- Link of a welding cobot: turns on upright joint J1, carries level joint J2.
- Datum: where the axes cross.
- J1's output face is 74 mm below: rim Ø85, twelve M4 on Ø77, one 3 mm dowel on the right. The fixed part's edge is 84 mm below.
- J2's cartridge enters from the left: seat at 93 mm, case Ø110 out to 121 mm, motor Ø93 behind; the next link's edge turns at 125.5 mm; twelve M4 × 35 on Ø102 with 28 mm grip, one 3 mm dowel at the bottom. Its circuit board lies 78 mm inward of the seat, with 20 mm plugs.
- Hand tools must reach J1's screws before J2's cartridge goes in, and J2's plugs after.
- Three leads, clipped once inside; outside, an M8 lifting eye and M3 lead clips near J2.
- Peak torques: 204 N·m at J1, 217 at J2.
- Spatter, dust.
- 200 a year.

Two round mouths at right angles, with a smooth hollow between them, are a casting's natural shape. Sand-cast A356 needs only a pattern and a core box, which suits 200 a year. Walls are 5 mm, which the metal fills safely at this size. The mould parts in the plane of both axes.

The opening faces up and to the right, at 45°, away from both mouths. From there a key goes straight down to J1's screws before J2's cartridge is in, and later a hand reaches J2's board. It costs torsional stiffness, which has to be tested.

Only the mouths, the cover's seat, the face of the lifting eye's pad and the holes are machined. J1's rim enters a bore with 0.12 mm of play, under a 7 mm web for the screw heads. J2's case sits in a Ø110.12 bore against a collar 13 mm thick, where the M4 screws get 35 − 28 = 7 mm of thread. Bosses inside the rim take the cover's screws, and a cast lug the leads' clip.

J1's web has twelve Ø4.5 and a reamed Ø3, all through; J2's collar twelve M4, 8.5 mm deep, and a reamed Ø3, 4.5 mm deep; on both circles the screws start 15° from the dowel. The six bosses have M3, 7 mm deep, the lug M3, 6.5 mm deep, and the front at 113 mm two M3, 6 mm deep, for the lead clips.

The lifting eye's M8 goes right through a round pad in front, whose face lies 15 mm above J2's case. That leaves 2 mm under the usual eye's 13 mm of thread. In a recess 4.5 mm lower, the thread would strike the case after 10.5 mm, before the eye is seated.

CAD program (CadQuery, mm):

```python
"""Shoulder. The origin is where the axes cross; x points up, y to the left and z to the front."""

import math
import cadquery as cq

J1_SEAM, J2_HEIGHT = 188, 272  # above the foot plate
J2_SEAM = 125  # from the axis before
SEAM_GAP = 0.5
WALL = 5
SKIN = [(-89, -63, -89, 63, 63), (-76, -63, -82, 63, 63), (-25, -68, -76, 64, 67), (64, -70, -72, 68, 69), (104, -28, -70, 72, 70),
        (100, 45, -69, 82, 70), (72, 98, -69, 104, 69), (69, 130, -69, 130, 69)]
COVER_X, COVER_Y, COVER_ANGLE = 3, -3, -45
COVER_START, COVER_END = -130, 150
COVER_SCREWS = (-68, -22, 58)
PLUG_AT, PLUG_D = (6, 97, 70), 24  # the pad for a lifting eye, 15 mm above J2's case, as the eye's thread is 13 mm long; a screw blanks its hole
BOSS_D = 9
BOSS_DEPTH = 12
BOSS_INSET = 6.5
CLIP_LUG = -38
LUG_INSET, LUG_NOSE = 9, 3.5
CASE_D, CASE_CIRCLE, CASE_H = 110, 102, 24
SCREW, SCREW_COUNT = 4, 12
OUT_D, OUT_CIRCLE = 85, 77
HEIGHT, HOUSING, WEB = 34, 93, 7
FLANGE_T, COLLAR, SPOT_FACE = 4, 13, 1.5
PILOT_PLAY = 0.12
PITCH = {3: 0.5, 4: 0.7}
DRILL_POINT = 118

# Heights in a cartridge
SEAM = 2 * FLANGE_T + CASE_H
LINK_FACE = 2 * FLANGE_T + HEIGHT
WEB_TOP = LINK_FACE + WEB

J1_X = J1_SEAM - SEAM - J2_HEIGHT
J2_Y = J2_SEAM - SEAM
UNDER_J2 = cq.Plane(origin=(0, J2_Y, 0), xDir=(1, 0, 0), normal=(0, 1, 0))


def polar(r, degrees, z=0):
    return cq.Vector(r * math.cos(math.radians(degrees)), r * math.sin(math.radians(degrees)), z)


ON_COVER = cq.Plane(origin=(COVER_X, COVER_Y, 0), xDir=polar(1, COVER_ANGLE + 90), normal=polar(1, COVER_ANGLE))


def blend(rows, u):
    """The row at u (0 to 1) of the cubic B-spline whose control points are the rows."""
    spans = len(rows) - 3
    knots = [0] * 3 + list(range(spans + 1)) + [spans] * 3
    t = u * spans
    k = min(max(int(t), 0), spans - 1)
    points = list(rows[k:k + 4])
    for level in (1, 2, 3):
        for j in range(3, level - 1, -1):
            share = (t - knots[k + j]) / (knots[k + j + 4 - level] - knots[k + j])
            points[j] = [a + share * (b - a) for a, b in zip(points[j - 1], points[j])]
    return points[3]


def contour(rows, u, wall=0):
    """Outer point, inner point and half height of a skin at u, set in by wall."""
    row, before, after = (blend(rows, v) for v in (u, u - 0.001, u + 0.001))
    outer, inner = cq.Vector(row[0], row[1], 0), cq.Vector(row[2], row[3], 0)
    points = []
    for i, point, other in ((0, outer, inner), (2, inner, outer)):
        normal = cq.Vector(before[i + 1] - after[i + 1], after[i] - before[i], 0).normalized()
        points.append(point + normal * math.copysign(wall, normal.dot(other - point)))
    return *points, row[4] - wall


def flow(rows, wall=0, count=25):
    """A smooth link, lofted through elliptical sections; with wall, the room inside it."""
    sections = []
    for k in range(count):
        outer, inner, high = contour(rows, k / (count - 1), wall)
        middle, across, up = (outer + inner) * 0.5, (inner - outer) * 0.5, cq.Vector(0, 0, high)
        rim = [middle + across * math.cos(i * math.pi / 8) + up * math.sin(i * math.pi / 8) for i in range(9)]
        tangents = [up * (math.pi / 8), up * (-math.pi / 8)]
        arc = cq.Edge.makeSpline(rim, tangents=tangents, parameters=list(range(9)), scale=False)
        sections.append(cq.Wire.assembleEdges([arc, cq.Edge.makeLine(rim[-1], rim[0])]))
    # The front half without its face on the parting, and its mirror image
    front = [face for face in cq.Solid.makeLoft(sections).Faces() if face.Center().z > 1]
    back = [face.mirror("XY") for face in front]
    return cq.Workplane(obj=cq.Solid.makeSolid(cq.Shell.makeShell(front + back)).fix())


def rim_height(s, inset):
    """How far from the parting the rim lies at that place along the cover's plane, set in by inset."""
    point = ON_COVER.toWorldCoords((s, 0))

    def off_section(u):
        outer, inner, _ = contour(SKIN, u, inset)
        along = min(max((point - outer).dot(inner - outer) / (inner - outer).Length ** 2, 0), 1)
        return (outer + (inner - outer) * along - point).Length, along

    u = min((k / 200 for k in range(201)), key=off_section)
    return round(contour(SKIN, u, inset)[2] * math.sqrt(1 - (2 * off_section(u)[1] - 1) ** 2))


def blind_holes(spots, d, depth, core):
    """Blind holes that run toward -z from the points of a workplane, each with its core drilled deeper."""
    deep = depth + 2.5 * PITCH[d]
    tip = deep + core / math.tan(math.radians(DRILL_POINT / 2))
    tool = (
        cq.Workplane("XZ")
        .polyline([(0, 0.5), (d / 2, 0.5), (d / 2, -depth), (core, -depth), (core, -deep), (0, -tip)])
        .close()
        .revolve(360, (0, 0), (0, 1))
    )
    return spots.eachpoint(tool.val(), True)


def taps(spots, d, depth):
    return blind_holes(spots, d, depth, d / 2 - PITCH[d] / 2)


# A pair of screws just inside the rim at each station
cover_screws = [(s, side * rim_height(s, BOSS_INSET)) for s in COVER_SCREWS for side in (1, -1)]
lug_at = (CLIP_LUG, -rim_height(CLIP_LUG, LUG_INSET))

# The cored room: the skin set in by the wall, less the collars at both mouths, the bosses for the cover and the lug for the harness
boss_plane = cq.Workplane(ON_COVER).workplane(offset=-BOSS_DEPTH)
lug = (
    cq.Workplane(ON_COVER)
    .workplane(offset=-BOSS_DEPTH)
    .center(*lug_at)
    .moveTo(-BOSS_D / 2, -2 * LUG_INSET)
    .lineTo(BOSS_D / 2, -2 * LUG_INSET)
    .lineTo(BOSS_D / 2, LUG_NOSE - 3)
    .tangentArcPoint((-3, 3))
    .lineTo(-BOSS_D / 2 + 3, LUG_NOSE)
    .tangentArcPoint((-3, -3))
    .close()
    .extrude(BOSS_DEPTH + 5)
)
room = (
    flow(SKIN, WALL)
    .cut(cq.Workplane("YZ", origin=(J1_X, 0, 0)).circle(CASE_D / 2 + 13).extrude(WEB_TOP + SPOT_FACE))
    .cut(cq.Workplane(UNDER_J2).workplane(offset=-COLLAR).circle(CASE_D / 2 + 13).extrude(60))
    .cut(boss_plane.pushPoints(cover_screws).circle(BOSS_D / 2).extrude(BOSS_DEPTH + 5))
    .cut(lug)
)

# The mouth that sits on a cartridge's output: pilot, web, cable way and the spot face for the screw heads
mouth, pilot = SEAM + SEAM_GAP, (OUT_D + PILOT_PLAY) / 2
web_bore, spot = (OUT_CIRCLE - 2 * SCREW - 3) / 2, OUT_CIRCLE / 2 + SCREW + 1
web_mouth = (
    cq.Workplane("XY", origin=(J1_X, 0, 0))
    .polyline([(mouth - 8, 0), (mouth - 8, CASE_D), (mouth, CASE_D), (mouth, pilot + 0.5), (mouth + 0.5, pilot), (LINK_FACE, pilot),
               (LINK_FACE, web_bore), (WEB_TOP, web_bore), (WEB_TOP, spot), (WEB_TOP + 4, spot), (WEB_TOP + 4, 0)])
    .close()
    .revolve(360, (0, 0), (1, 0))
)

# The mouth that takes a cartridge: pilot, seat and the bore for its motor
seat_pilot, motor_bore = (CASE_D + PILOT_PLAY) / 2, HOUSING / 2 + 0.5
seat_mouth = (
    cq.Workplane("XY", origin=(0, J2_Y, 0))
    .polyline([(0, SEAM + 8), (CASE_D, SEAM + 8), (CASE_D, SEAM), (seat_pilot + 0.5, SEAM), (seat_pilot, SEAM - 0.5), (seat_pilot, 0),
               (motor_bore, 0), (motor_bore, -COLLAR - 0.5), (0, -COLLAR - 0.5)])
    .close()
    .revolve(360, (0, 0), (0, 1))
)

cover_room = (
    cq.Workplane(ON_COVER)
    .center((COVER_START + COVER_END) / 2, 0)
    .rect(COVER_END - COVER_START, 200)
    .extrude(120)
)

plug_pad = cq.Solid.makeCone(PLUG_D / 2, PLUG_D / 2 - 1, 8, pnt=cq.Vector(PLUG_AT[0], PLUG_AT[1], PLUG_AT[2] - 8))

shoulder = (
    flow(SKIN)
    .union(cq.Workplane(obj=plug_pad))
    .cut(room)
    .cut(web_mouth)
    .cut(seat_mouth)
    .cut(cover_room)
)

# Screws and dowel pin on J1's output
web_top = cq.Workplane("YZ", origin=(J1_X + WEB_TOP + 0.6, 0, 0))
shoulder = (
    shoulder
    .cut(web_top.polarArray(OUT_CIRCLE / 2, 180 / SCREW_COUNT, 360, SCREW_COUNT).circle(4.5 / 2).extrude(-WEB - 1.2))
    .cut(web_top.pushPoints([(-OUT_CIRCLE / 2, 0)]).circle(3 / 2).extrude(-WEB - 1.2))
)

# Screws and dowel pin under J2
j2_seat = cq.Workplane(UNDER_J2)
shoulder = (
    shoulder
    .cut(taps(j2_seat.polarArray(CASE_CIRCLE / 2, 180 / SCREW_COUNT, 360, SCREW_COUNT), 4, 8.5))
    .cut(blind_holes(j2_seat.pushPoints([(-CASE_CIRCLE / 2, 0)]), 3, 4.5, 3 / 2 - 0.1))
)

# Cover screws and the harness lug
shoulder = (
    shoulder
    .cut(taps(cq.Workplane(ON_COVER).pushPoints(cover_screws), 3, 7))
    .cut(taps(cq.Workplane(ON_COVER).pushPoints([lug_at]), 3, 6.5))
)

# The lifting eye
shoulder = shoulder.cut(cq.Workplane("XY", origin=PLUG_AT).workplane(offset=0.6).circle(8 / 2).extrude(-16 - 1.2))

# The lead clips, from 1 mm outside the skin; the second leans, to stand square to the skin
lean = math.radians(22)
leaning = cq.Plane(origin=(-25, 113, 65), xDir=(math.cos(lean), 0, math.sin(lean)), normal=(-math.sin(lean), 0, math.cos(lean)))
shoulder = (
    shoulder
    .cut(taps(cq.Workplane("XY", origin=(0, 113, 70)).pushPoints([(0, 0)]), 3, 7))
    .cut(taps(cq.Workplane(leaning).pushPoints([(0, 0)]), 3, 7))
)

result = shoulder
```
